- Job: one of two upright ribs in a pallet truck's chassis. They stiffen the tower under a tall sensor mast, 90 mm either side of the truck's centre.
- Datum: the corner where the deck's top meets the bulkhead's front face. The roof's underside is 385.3 mm above the deck. The rib joins all three.
- A 20 mm ram pin with a 26 mm head is pushed through sideways at assembly, 45.5 mm ahead of the bulkhead and 264.3 mm up.
- A hydraulic hose with an 18.5 mm ferrule crosses 84 mm ahead and 28 mm up, 22 degrees off square.
- Mast leads cross 27 to 75 mm ahead, down to 17 mm below the roof.
- Room: a steering cage turns 147 mm ahead of the bulkhead.
- Load: 300 N fore and aft at the mast's top, 1,606 mm above the deck, shared by both ribs.
- 400 a year, indoors.

The rib only has to be stiff in its own plane, so a flat plate on edge does it: S355, 9.5 mm, laser cut and welded to deck, bulkhead and roof. It is 98.5 mm deep, well short of the steering cage.

Everything that crosses it gets an opening in the same cut. A 44 mm hole passes the pin's head with 9 mm to spare all round. The hose runs near the front foot, so that corner is notched 35 x 50 mm. The leads get a notch 60 mm long and 24 mm deep in the top edge, which leaves weld on both sides of it. Its middle lies 5.5 mm ahead of the pin hole's. Straight above the hole, the notch would end only 0.5 mm ahead of the foremost lead, which would chafe on the cut edge as the truck shakes. Further forward, it gives the leads 6 mm at both ends and still leaves 17.5 mm of top edge to weld in front and 21 mm behind.

The foot notch makes the weakest section, 63.5 mm deep. Half the mast's moment is 150 N x 1,606 mm = 241 N m, and on 6.4 cm³ that is 38 MPa, even if the bulkhead gave no help. Inner corners are rounded 10 to 12 mm.

The part in FreeCAD (millimetres):

```python
"""Tower rib. The origin is its front foot, 98.5 mm ahead of the brief's datum; x runs back to the bulkhead, y up."""

import FreeCAD as App
import Part
from FreeCAD import Vector

T12 = 12.7
T9 = 9.53
REAR = 220
DECK_Z = 281
DECK_TOP = DECK_Z + T12
ROOF_Z = 679
BULKHEAD_Y = REAR - T9
TOWER_Y = 112
ANCHOR_Z = 153
RAM_Y = 165
RAM_L = 405
RAM_TOP = ANCHOR_Z + RAM_L


def hole(d, x, y):
    return Part.makeCylinder(d / 2, T9, Vector(x, y, 0))


def window(w, h, r, x, y):
    box = Part.makeBox(w, h, T9, Vector(x - w / 2, y - h / 2, 0))
    return box.makeFillet(r, [e for e in box.Edges if e.BoundBox.ZLength > T9 / 2])


rib = Part.makeBox(BULKHEAD_Y - TOWER_Y, ROOF_Z - DECK_TOP, T9)
rib = rib.cut(hole(44, RAM_Y - TOWER_Y, RAM_TOP - DECK_TOP))  # for the ram's pin
rib = rib.cut(window(70, 100, 12, 0, 0))  # for the hose
rib = rib.cut(window(60, 48, 10, RAM_Y - TOWER_Y - 5.5, ROOF_Z - DECK_TOP))  # for the mast's leads, 6 clear at both ends

result = rib
Part.show(result)
```
